This part joins the two legs of a right-angle gearbox and encloses its bevel gears; 1,500 are needed a year. Measured from the crossing of the axes, the output leg's face lies at 50 mm and the input leg's at 48 mm. Under each goes a shim, 0.3 mm as drawn and picked from 0.1 to 0.5 mm to set the bevel, so the block's faces lie at 49.7 and 47.7 mm. Each leg has a 67.97 mm spigot, 4 mm long, a 55 mm nose reaching in to 32 mm, four M5 screws on a 78 mm circle that enter 8.7 mm, and a 4 mm dowel at 40 mm radius that enters 5 mm. From the width direction, the dowel lies at 0° and the first screw at 45° on the output side, 15° and 60° on the input side. Each bevel sweeps 56 mm diameter at 24.8 to 27 mm, and its end screw reaches in to 7.5 mm. Each joint carries 40 N m in an emergency stop. The gears run in grease, the outside meets dust and splashes, and the robot leaves 100 mm of width.

The two bores must stand square to each other and hold grease, and the block should be light. It is milled from 6061-T6 billet, which needs no casting die, and anodised.

Both bores are 68 mm and end in a 45° cone that stops 4 mm from the crossing. The cone follows the bevel and clears its rim by 1.3 mm. It also allows the outer corner to be cut away at 40°: at least 3.9 mm of wall remains, where a flat-bottomed bore would break through.

A pocket cut from the input face to the output axis gives the mesh room for grease. The body is a 90 mm chamfered square on the input side and a 90 mm round on the output side. Threads are 11.5 mm deep for the 8.7 mm of screw, and the dowel holes are 6 mm deep.

CAD program (build123d, mm):

```python
"""Corner block. Origin where the axes cross."""

from math import cos, pi, radians, sin, tan
from build123d import *

BODY = 90
EDGE = 0.5  # lead-in on turned edges
PITCH = {3: 0.5, 5: 0.8, 6: 1.0, 8: 1.0}
DRILL_PAST = 3  # pitches of core hole under a thread
SCREW = 5
SCREW_THREAD = 11.5
TIE_CIRCLE = 80
LEG_CIRCLE, LEG_COUNT, LEG_START = 78, 4, 45  # the screws that hold each leg to the block
DOWEL_D = 4
DOWEL_IN = 5
DOWEL_AT = (TIE_CIRCLE / 2, 0)
INPUT_TURN = 15  # of the input leg's hole pattern
MID_AT = 50
FLANGE_AT = 48
LEG_SHIM_T = 0.3
NECK, BLOCK_FACE = MID_AT - LEG_SHIM_T, FLANGE_AT - LEG_SHIM_T
CORNER = 6.5
SLOPE_ANGLE = 40
SLOPE_FOOT, SLOPE_CHAMFER = 36, 9
ROOM_D, ROOM_CONE, ROOM_FLOOR = 68, 29, 4  # bores of both legs, each ending in a 45 degree cone
ROOM_FLOOR_D = ROOM_D - 2 * (ROOM_CONE - ROOM_FLOOR)
SUMP_D, SUMP_BELOW, SUMP_CORNER = 67, 8, 9  # grease room beside the mesh, milled in as far as the output axis


def polar(radius, angle):
    return (radius * cos(angle), radius * sin(angle))


def circle_of(d, count, start=0):
    """Evenly spaced places on a circle."""
    return [polar(d / 2, radians(start + 360 * k / count)) for k in range(count)]


LEG_HOLES = circle_of(LEG_CIRCLE, LEG_COUNT, LEG_START)
INPUT_LEG_HOLES = circle_of(LEG_CIRCLE, LEG_COUNT, LEG_START + INPUT_TURN)
INPUT_DOWEL_AT = polar(TIE_CIRCLE / 2, radians(INPUT_TURN))


def half_section(outside, inside=None, grooves=()):
    """The sketch to revolve between an outer and an inner contour; grooves are (diameter, from, to, open toward +1 or -1)."""
    inside = inside or [(0, outside[0][1]), (0, outside[-1][1])]
    with BuildSketch(Plane.XZ, mode=Mode.PRIVATE) as half:
        Polygon(*outside, *reversed(inside), align=None)
        for d, start, end, side in grooves:
            with Locations((d / 2, start)):
                Rectangle(d / 4, end - start, align=(Align.MIN if side > 0 else Align.MAX, Align.MIN), mode=Mode.SUBTRACT)
    return half.sketch


def holes(plane, places, d, depth=None):
    with Locations(plane), Locations(*places):
        Hole(d / 2, depth)


def tapped(plane, places, size, depth):
    holes(plane, places, size, depth)
    holes(plane, places, size - PITCH[size], depth + DRILL_PAST * PITCH[size])


def level(z):
    return Plane.XY.offset(z)


def square_corners(stock=0):
    """The block's chamfered square, clockwise from its upper left."""
    half, flat = BODY / 2 + stock, BODY / 2 - CORNER + stock * tan(pi / 8)
    return [(-flat, half), (flat, half), (half, flat), (half, -flat), (flat, -half), (-flat, -half), (-half, -flat), (-half, flat)]


def chamfered_square(plane):
    with BuildSketch(plane, mode=Mode.PRIVATE) as square:
        Polygon(*reversed(square_corners()), align=None)
    return square.sketch


SLOPE = Plane((0, -SLOPE_FOOT, -BODY / 2), x_dir=(1, 0, 0), z_dir=(0, cos(radians(SLOPE_ANGLE)), sin(radians(SLOPE_ANGLE))))

half = BODY / 2
with BuildPart() as block:
    extrude(chamfered_square(Plane.XZ), BLOCK_FACE)
    with BuildSketch(level(-half)):
        Circle(half)
    extrude(amount=half + NECK)
    with BuildSketch(SLOPE):
        Polygon((half - SLOPE_CHAMFER, 0), (half + 1, -SLOPE_CHAMFER - 1), (half + 1, BODY), (-half - 1, BODY),
                (-half - 1, -SLOPE_CHAMFER - 1), (SLOPE_CHAMFER - half, 0), align=None)
    extrude(amount=2 * BODY, both=True, mode=Mode.SUBTRACT)
    for plane, face, screws, dowel in ((Plane.XY, NECK, LEG_HOLES, DOWEL_AT), (Plane.XZ, BLOCK_FACE, INPUT_LEG_HOLES, INPUT_DOWEL_AT)):
        room = half_section([(ROOM_FLOOR_D / 2, ROOM_FLOOR), (ROOM_D / 2, ROOM_CONE), (ROOM_D / 2, face - EDGE), (ROOM_D / 2 + EDGE, face)])
        revolve(plane.location * room, Axis((0, 0, 0), plane.z_dir), mode=Mode.SUBTRACT)
        tapped(plane.offset(face), screws, SCREW, SCREW_THREAD)
        holes(plane.offset(face), [dowel], DOWEL_D, DOWEL_IN + 1)
    with BuildSketch(Plane.XZ) as sump:
        Circle(SUMP_D / 2)
        with Locations((0, -SUMP_BELOW)):
            Rectangle(BODY, BODY, align=(Align.CENTER, Align.MAX), mode=Mode.SUBTRACT)
        fillet(sump.vertices().group_by(Axis.Y)[0], SUMP_CORNER)
    extrude(amount=BLOCK_FACE, mode=Mode.SUBTRACT)

result = block.part
```
